This gear brings the motor's torque, 2 N m at peak and at 3000 rpm, into a planetary stage with three planets of 36 teeth, module 0.5 and 20° pressure angle, on a 15 mm centre distance. It is carried by a steel hub with a 10 mm bore, 14.1 mm deep and 17 mm outside, and must hold a loose thrust washer 10 x 16 x 1 mm against the hub's end; measured from the washer's far face, a plate with a 13.6 mm hole lies from 0.1 to 3.1 mm, the planets' teeth from 3.7 to 11.7 mm, and another plate begins at 12.3 mm. It runs in oil, and 400 are needed a year.

A centre distance of 15 mm with 36-tooth planets gives 24 teeth. Their tips, at 13 mm, pass the plate's 13.6 mm hole with 0.3 mm all round, so the teeth can run from the washer right through to the planets. They are 12 mm long and stop 0.3 mm short of the next plate.

Behind them is a shank of 10.02 mm, 13 mm long: 1 mm for the washer and 12 mm in the hub. The teeth's rear end is the shoulder that traps the washer. The press needs no key: at 0.02 mm it makes about 137 MPa, and 137 × 346 mm² × 0.1 × 5 mm is 24 N m nominally, against 2.

The shank is thinner than the tooth roots, at 10.75 mm, so the hob runs out freely over it. The gear is of 16MnCr5, case-hardened, and only the shank is ground.

The model, in build123d:

```python
"""Input sun."""

import math
from collections import namedtuple
from build123d import *

class Round(float):
    """A corner's radius in a section, where a plain number is a chamfer."""


Needles = namedtuple("Needles", "bore od width needles")
Stage = namedtuple("Stage", "module sun planet ring width backlash pin pin_l needles bore washer recess")
LEAD = 0.5
CUP_PRESS = 0.015  # off a needle cup's seat: N6, since the cup takes its size from the seat
INPUT = Stage(0.5, 24, 36, 96, 8, 0.02, 6, 16, Needles(6, 10, 8, 12), 10 - CUP_PRESS, 12, 0)
PRESSURE_ANGLE = 20


def tip_d(stage, teeth):
    return stage.module * (teeth + 2)


INPUT_SUN_W, INPUT_SHANK_D, INPUT_SHANK_L, SUN_PRESS = 12, 10, 13, 0.02  # holds 10 N m at the least, against 2 at peak


def sun_blank(stage, width, shank, length):
    """z = 0 is the shoulder where the full teeth meet the shank."""
    tip = tip_d(stage, stage.sun)
    return [(0, -length), (shank, -length, LEAD), (shank, 0), (tip, 0), (tip, width, 0.4), (0, width)]


INPUT_SUN = sun_blank(INPUT, INPUT_SUN_W, INPUT_SHANK_D + SUN_PRESS, INPUT_SHANK_L)


def polar(radius, angle):
    return radius * math.cos(math.radians(angle)), radius * math.sin(math.radians(angle))


def traced(corners):
    """A closed section of (diameter, z[, chamfer or Round]) as points (radius, z, signed radius of the arc that ends there)."""
    points = []
    for before, (d, z, *broken), after in zip(corners[-1:] + corners[:-1], corners, corners[1:] + corners[:1]):
        if not broken:
            points.append((d / 2, z, 0))
            continue
        here, size = Vector(d / 2, z), broken[0]
        back, on = ((Vector(p[0] / 2, p[1]) - here).normalized() for p in (before, after))
        rounded = isinstance(size, Round)
        leg = size / math.tan(math.radians(back.get_angle(on)) / 2) if rounded else size
        start, end = here + back * leg, here + on * leg
        points += [(start.X, start.Y, 0), (end.X, end.Y, math.copysign(size, back.cross(on).Z) if rounded else 0)]
    return points


def section(corners):
    """The half section of a turned piece, on the XZ plane."""
    points = traced(corners)
    with BuildSketch(Plane.XZ) as half:
        with BuildLine():
            for start, end in zip(points[-1:] + points[:-1], points):
                if end[2]:
                    RadiusArc(start[:2], end[:2], end[2])
                else:
                    Line(start[:2], end[:2])
        make_face()
    return half.sketch


def flank(module, teeth, inner, outer, thinned, steps=4):
    """Points (radius, angle from the tooth's middle) of an involute, in so many steps from the base circle or inner to outer."""
    pitch, alpha = module * teeth / 2, math.radians(PRESSURE_ANGLE)
    base, half = pitch * math.cos(alpha), (math.pi * module / 2 - thinned) / (2 * pitch) + math.tan(alpha) - alpha
    first, last = (math.sqrt(max(r / base, 1) ** 2 - 1) for r in (inner, outer))
    rolls = [first + (last - first) * k / steps for k in range(steps + 1)]
    return [(base * math.hypot(1, t), math.degrees(half - t + math.atan(t))) for t in rolls]


def toothed(module, teeth, inner, outer, thinned=0):
    """A spur gear's outline between two radii, with a tooth on +x."""
    side, step = flank(module, teeth, inner, outer, thinned), 360 / teeth
    foot, tip, edges = side[0], side[-1], []
    for middle in (k * step for k in range(teeth)):
        for hand in (-1, 1):
            edges.append(Edge.make_three_point_arc(*(polar(r, middle + hand * a) for r, a in side[::2])))
            if foot[0] > inner + 0.01:
                edges.append(Edge.make_line(polar(inner, middle + hand * foot[1]), polar(foot[0], middle + hand * foot[1])))
        edges.append(Edge.make_line(polar(outer, middle - tip[1]), polar(outer, middle + tip[1])))
        edges.append(Edge.make_line(polar(inner, middle + foot[1]), polar(inner, middle + step - foot[1])))
    return Face(Wire(edges))


def spur(stage, teeth, thinned=0):
    pitch = stage.module * teeth / 2
    return toothed(stage.module, teeth, pitch - 1.25 * stage.module, pitch + 1.1 * stage.module, thinned)


blank = INPUT_SUN
stage = INPUT
teeth = INPUT.sun
thinned = 0

with BuildPart() as wheel:
    revolve(section(blank), Axis.Z)
    extrude(spur(stage, teeth, thinned), amount=20, both=True, mode=Mode.INTERSECT)

result = wheel.part
```
